- A hand pump is screwed to the 1.52 mm galvanised lid of a water tank. This part lies under the lid and spreads the pump's load.
- Pump flange, on top of the lid: 84 mm across. Its three M5 screws come from above, equally spaced on a 64 mm circle.
- The underside cannot be reached when the pump is fitted or removed.
- The pump's foot, 40.3 mm over its corners, passes through the middle; the lid's own hole is 43 mm.
- A filling hole in the lid begins 48 mm from the pump's axis and must stay open.
- Load: 150 N, alternately up and down, 45 times a minute.
- Damp air and splashes from below.
- 2,000 a year.

The thin lid alone gives an M5 screw less than two threads, and nobody can hold a nut below. A flat ring with captive nuts answers both.

It is cut by laser from 2.66 mm galvanised sheet, thick enough to hold press-in clinch nuts, and then deburred. Three 6.4 mm holes on the 64 mm circle take the nuts. About 7 mm of metal remains on either side of each hole, so pressing them in does not bulge the edges.

The outside matches the pump's flange at 84 mm, which clamps the lid between two equal faces and stays 6 mm clear of the filling hole. The 43 mm bore follows the lid's hole and lets the pump's foot through. Solder fixes the ring under the lid and keeps water out of the joint.

CAD program (FreeCAD, mm):

```python
"""Backing ring."""

import math

import FreeCAD as App
import Part
from FreeCAD import Vector

LID_HOLE = 43
BACKING_T, CLINCH_D = 2.66, 6.4  # a ring under the lid, with clinch nuts for the pump
FLANGE_D = 84
FLANGE_PCD = 64
OUTLET_AT = 127

ring = Part.makeCylinder(FLANGE_D / 2, BACKING_T)
holes = [Part.makeCylinder(LID_HOLE / 2, BACKING_T + 2, Vector(0, 0, -1))]
for i in range(3):
    a = math.radians(OUTLET_AT + 60 + i * 120)
    pos = Vector(FLANGE_PCD / 2 * math.cos(a), FLANGE_PCD / 2 * math.sin(a), -1)
    holes.append(Part.makeCylinder(CLINCH_D / 2, BACKING_T + 2, pos))

result = ring.cut(holes)
Part.show(result)
```
